- Lower half of a plug-in power module's case, 185 x 73.5 x 40 mm outside; carries everything. x from front, y from centre, z from underside (mm).
- Board standoffs, 4.2 seats: x 37.5 and 128.5 at y ±29.5; (172, -29.5); (179.5, 29.5). Earth post, 5.4 seat: (26, -29.5).
- Cover: 0.8 sheet outside the walls down to z 30; hooks 4 wide at x 22 and 165, z 33, slide 5 forward; M3 screws at x 177, z 34.2. Its grille's inner face is at x 184.2, lower edge z 12.4, half width 34.75.
- Front panel: M3 screws through both sides, x 9, z 5.5.
- Latch, -y wall: ears x 10–20, 6–8 above and below z 18; 2.5 rivets at x 49.5, 57.5.
- Earth contact, +y wall: 6 wide, x 25–32, z 18; rivet x 42.
- Slot for the bay's key: 4 wide, 12 in from rear, y -17.
- Cover must be earthed through the seams; 100,000 a year.

The outside is fixed and the cover has to lie flush on it, so the walls step in by 0.9 mm above z 27.8. That leaves 0.1 mm of play under the skirts. Six dimples a side, 0.14 mm high, take up that play and bond the seam every 28 mm.

I use 0.8 mm galvanised DX51D from a progressive die, with 0.8 mm inside bends. The cover's hooks drop into bayonet slots and slide under an edge 0.3 mm above them. Its rear screws need thread: plain sheet gives 1.6 turns of M3, so I draw collars, which give 1.8 mm or 3.6 turns. Countersinks 0.6 mm deep keep front screws and rivets flush with the outside.

At the rear a kerb rises to z 5, below the grille. Two 3 mm tabs, lanced from the walls, stand 0.1 mm behind the grille's lower corners so that it cannot be pushed in. The key's slot cuts through kerb and floor.

The model, in FreeCAD:

```python
"""Base."""

from math import radians, sqrt, tan

import FreeCAD as App
import Part
from FreeCAD import Vector

LENGTH, WIDTH, HEIGHT = 185, 73.5, 40  # CRPS bay
T, R, PLAY = 0.8, 0.8, 0.1  # sheet, inside bend radius, play between walls
BEND = T + R
SIDE = WIDTH / 2
WALL, LIP = SIDE - T / 2, SIDE - 1.5 * T - PLAY  # middle planes of the base's wall and of its lip under the cover
JOG_Z = 27.8
JOG_ANGLE = 30
END_HALF, CORNER = 34.75, 2  # half width of the rear flanges; relief at their corners
KERB_Z = 5
STOP_Z, STOP_W, STOP_L = 14.5, 3, 3  # tabs of the base behind the grille's lower corners
KEY_Y, KEY_W, KEY_L = -17, 4, 12  # slot for the bay's key, against going in upside down
DIMPLE_XS, DIMPLE_Z, DIMPLE_D, DIMPLE_H = range(10, 160, 28), 34, 1.5, 0.14  # more than the play: they bond the side seams
HOOK_XS = (22, 165)
HOOK_Z = 33
HOOK_W = 4
HOOK_SLIDE = 5
HOOK_PLAY = 0.3
M3, COLLAR_H, SINK_D, SINK_HOLE = 3, 1, 5.6, 4.4  # tapped collars and countersinks
FRONT_SCREW, REAR_SCREW = (9, 5.5), (177, 34.2)  # x, z on both sides
RIVET_HOLE = 2.6
RIVET_HEAD = 3.8
LATCH_Z = 18
LATCH_W = 12
LATCH_R = 1.2
LATCH_RIVETS = (49.5, 57.5)
CATCH_X = 10
CATCH_L = 10
CATCH_H = 2.5
SLIT_PLAY = 0.8
EARTH_X = 42
EARTH_Z = 18
EARTH_W = 6
BOARD_SCREWS, STANDOFF_D = [(x, side * 29.5) for side, xs in ((-1, (37.5, 128.5, 172)), (1, (37.5, 128.5, 179.5))) for x in xs], 4.2
EARTH_SCREW = (26, -29.5)
EARTH_POST_D = 5.4
BASE_HALF = [(WALL, T / 2), (WALL, JOG_Z), (LIP, JOG_Z + (WALL - LIP) / tan(radians(JOG_ANGLE))), (LIP, HEIGHT - BEND)]
LATCH_Y = -WALL + T
EAR = [(y, (LATCH_W + T) / 2 + LATCH_R) for y in (LATCH_Y, -SIDE - CATCH_H)]
STOP_X = LENGTH - T - PLAY - STOP_W / 2
BAYONET = [(-HOOK_W / 2 - 0.3, HOOK_Z - 1), (HOOK_SLIDE + HOOK_W / 2 + 0.5, HOOK_Z - 1), (HOOK_SLIDE + HOOK_W / 2 + 0.5, HEIGHT - BEND),
           (HOOK_SLIDE - HOOK_W / 2 - 0.5, HEIGHT - BEND), (HOOK_SLIDE - HOOK_W / 2 - 0.5, HOOK_Z + T / 2 + HOOK_PLAY), (-HOOK_W / 2 - 0.3, HOOK_Z + T / 2 + HOOK_PLAY)]
WALL_WINDOWS = [  # side; x, z, length, height
    *[(-1, (CATCH_X + CATCH_L / 2, LATCH_Z + s * (EAR[0][1] - T / 2), CATCH_L + 2 * SLIT_PLAY, LATCH_R + T + SLIT_PLAY)) for s in (-1, 1)],
    (1, (EARTH_X - 13.5, EARTH_Z, 10, EARTH_W + 1))]
RIVETS = [*[(x, LATCH_Z, -1) for x in LATCH_RIVETS], (EARTH_X, EARTH_Z, 1)]  # x, z, side


def on_side(x, z, side, depth=0):
    """A place on the far (1) or near (-1) side of the case, with z pointing out."""
    return App.Placement(Vector(x, side * (SIDE - depth), z), App.Rotation(Vector(1, 0, 0), -90 * side))


def centred_box(length, width, height, centre):
    return Part.makeBox(length, width, height, centre - Vector(length / 2, width / 2, height / 2))


def prism(points, direction):
    return Part.Face(Part.makePolygon(points + points[:1])).extrude(direction)


def mirrored(half):
    return [(-u, v) for u, v in reversed(half)] + half


def trough(offset):
    """Solid block bounded by the base's sheet, at an offset out from its middle plane."""
    rise = offset * tan(radians(JOG_ANGLE / 2))
    (wall, floor), *jog, (lip, top) = BASE_HALF
    half = [(wall + offset, floor - offset), *[(y + offset, z + rise) for y, z in jog], (lip + offset, top)]
    block = prism([Vector(0, y, z) for y, z in mirrored(half)], Vector(LENGTH, 0, 0))

    def bends(low, high):
        return [e for e in block.Edges if e.BoundBox.XLength > LENGTH / 2 and low < e.CenterOfMass.z < high]

    # floor bends and the lower bends of the jogs
    block = block.makeFillet(R + T / 2 + offset, bends(-T, JOG_Z + 1))
    # upper bends of the jogs, which turn the other way
    return block.makeFillet(R + T / 2 - offset, bends(JOG_Z + 1, top - 1))


def countersink(body, places, d=SINK_D, hole=SINK_HOLE, t=T):
    for place in places:
        drill = Part.makeCylinder(hole / 2, t, Vector(0, 0, 0), Vector(0, 0, -1))
        sink = Part.makeCone(d / 2, hole / 2, (d - hole) / 2, Vector(0, 0, 0), Vector(0, 0, -1))
        drill.Placement = place
        sink.Placement = place
        body = body.cut(drill).cut(sink)
    return body


base = trough(T / 2).cut(trough(-T / 2))
base = base.cut(centred_box(2 * CORNER, WIDTH, 2 * CORNER, Vector(LENGTH, 0, 0)))


def kerb_point(x, z):
    return Vector(x, -END_HALF, z)


def kerb_arc(start, end, radius):
    leg = radius / sqrt(2)
    middle = kerb_point(LENGTH - BEND + leg, BEND - leg)
    return Part.Arc(start, middle, end).toShape()


outline = [
    kerb_point(LENGTH - CORNER, 0),
    kerb_point(LENGTH - BEND, 0),
    kerb_point(LENGTH, BEND),
    kerb_point(LENGTH, KERB_Z),
    kerb_point(LENGTH - T, KERB_Z),
    kerb_point(LENGTH - T, BEND),
    kerb_point(LENGTH - BEND, T),
    kerb_point(LENGTH - CORNER, T),
]
kerb = Part.Face(Part.Wire([
    Part.makeLine(outline[0], outline[1]),
    kerb_arc(outline[1], outline[2], BEND),
    Part.makeLine(outline[2], outline[3]),
    Part.makeLine(outline[3], outline[4]),
    Part.makeLine(outline[4], outline[5]),
    kerb_arc(outline[5], outline[6], R),
    Part.makeLine(outline[6], outline[7]),
    Part.makeLine(outline[7], outline[0]),
])).extrude(Vector(0, 2 * END_HALF, 0))
base = base.fuse(kerb)

for x in HOOK_XS:
    base = base.cut(prism([Vector(x + u, -SIDE, v) for u, v in BAYONET], Vector(0, 2 * SIDE, 0)))

for side, (x, z, length, height) in WALL_WINDOWS:
    window = centred_box(length, height, T, Vector(0, 0, -T / 2))
    window = window.makeFillet(T / 2, [e for e in window.Edges if e.BoundBox.ZLength > T / 2])
    window.Placement = on_side(x, z, side)
    base = base.cut(window)

base = base.cut(centred_box(2 * KEY_L, KEY_W, 2 * KERB_Z, Vector(LENGTH, KEY_Y, 0)))

for side in (-1, 1):
    # tabs cut from the side wall and turned inward
    base = base.cut(centred_box(STOP_W, T, STOP_L, Vector(STOP_X, side * WALL, STOP_Z + STOP_L / 2)))
    base = base.fuse(centred_box(STOP_W, STOP_L, T, Vector(STOP_X, side * (WALL - STOP_L / 2), STOP_Z)))
    for x in DIMPLE_XS:
        dimple = Part.makeCone(
            DIMPLE_D / 2 + DIMPLE_H, DIMPLE_D / 2, DIMPLE_H,
            Vector(x, side * (SIDE - T - PLAY), DIMPLE_Z), Vector(0, side, 0),
        )
        base = base.fuse(dimple)
        base = base.cut(dimple.translated(Vector(0, -side * T, 0)))

base = countersink(base, [on_side(*FRONT_SCREW, side) for side in (-1, 1)])
base = countersink(base, [on_side(*at) for at in RIVETS], RIVET_HEAD, RIVET_HOLE)

for side in (-1, 1):
    collar = Part.makeCylinder((M3 + T) / 2, T + COLLAR_H, Vector(0, 0, 0), Vector(0, 0, -1))
    collar.Placement = on_side(*REAR_SCREW, side, T + PLAY)
    base = base.fuse(collar)
    thread = Part.makeCylinder(M3 / 2, T + COLLAR_H, Vector(0, 0, 0), Vector(0, 0, -1))
    thread.Placement = on_side(*REAR_SCREW, side, T + PLAY)
    base = base.cut(thread)

for x, y in BOARD_SCREWS:
    base = base.cut(Part.makeCylinder(STANDOFF_D / 2, T, Vector(x, y, 0)))
base = base.cut(Part.makeCylinder(EARTH_POST_D / 2, T, Vector(*EARTH_SCREW, 0)))

result = base.removeSplitter()
Part.show(result)
```
